So that users need no other tool, a rivet gun carries a small key for its nosepieces and for one slotted screw. The nosepieces have 10 mm hexagons with 4 mm high flats, and three of them stand in a row at 17.5 mm pitch; the screw has a 12.5 mm head with a slot 2.4 mm wide and 1.3 mm deep, crossed by a 4 mm bore. The key is stowed by pushing one end through a soft pocket 19.5 mm long, open at both ends and about 6.5 x 2 mm inside, on a grip 24.5 mm wide. It's used by hand in damp places, and 50,000 are wanted a year.

Both jobs fit on one flat strip. At 2 mm thick it enters the 2.4 mm slot, fills the soft pocket and bears on half the height of the hexagon's flats. Blanking it from C45 takes one die, and hardening keeps the corners from rounding over.

The open end is 10.15 mm wide. Its head has a 9.5 mm radius, which leaves arms 4.4 mm wide. The hexagon's corners meet the round bottom, so it sits 2 mm outside the head's centre, and the head reaches up to 9.5 + 2 = 11.5 mm from the hexagon's centre. On the row of spares, the next hexagon's corner is 17.5 - 5.8 = 11.7 mm away, so the head just passes between them. The tail meets the next hexagon, but it can swing about 115° between them, and a fresh grip needs only 60°. The head is also narrower than the grip that it is stowed on.

The tail is 7 mm wide, so it is held tight in the pocket and bears 1.5 mm on each side of the screw's bore near the top of the slot, and 0.5 mm at its floor, where the tail's corners are rounded. It ends 45.5 mm from the head's centre, which is 47.5 mm from the hexagon's. Corners are rounded to 1 mm, and zinc protects it from damp.

The model, in OpenSCAD:

```openscad
/* Spanner. */

$fn = 96;

HEX_AF = 10;
SPANNER_T = 2;
SPANNER_L = 45.5;
// opening to ISO 691
SPANNER_W = 7;
SPANNER_R = 9.5;
SPANNER_AF = HEX_AF + 0.15;
SPANNER_CORNER = 1;

// round-bottomed jaw, open towards -y
module jaw() {
    circle(d = SPANNER_AF);
    translate([-SPANNER_AF / 2, -2 * SPANNER_R])
        square([SPANNER_AF, 2 * SPANNER_R]);
}

module outline() {
    difference() {
        union() {
            circle(r = SPANNER_R);
            translate([-SPANNER_W / 2, 0])
                square([SPANNER_W, SPANNER_L]);
        }
        jaw();
    }
}

module spanner() {
    linear_extrude(height = SPANNER_T)
        // inner corners, where the handle meets the head
        offset(r = -SPANNER_CORNER) offset(delta = SPANNER_CORNER)
            // outer corners, at the jaw tips and the handle end
            offset(r = SPANNER_CORNER) offset(delta = -SPANNER_CORNER)
                outline();
}

spanner();
```
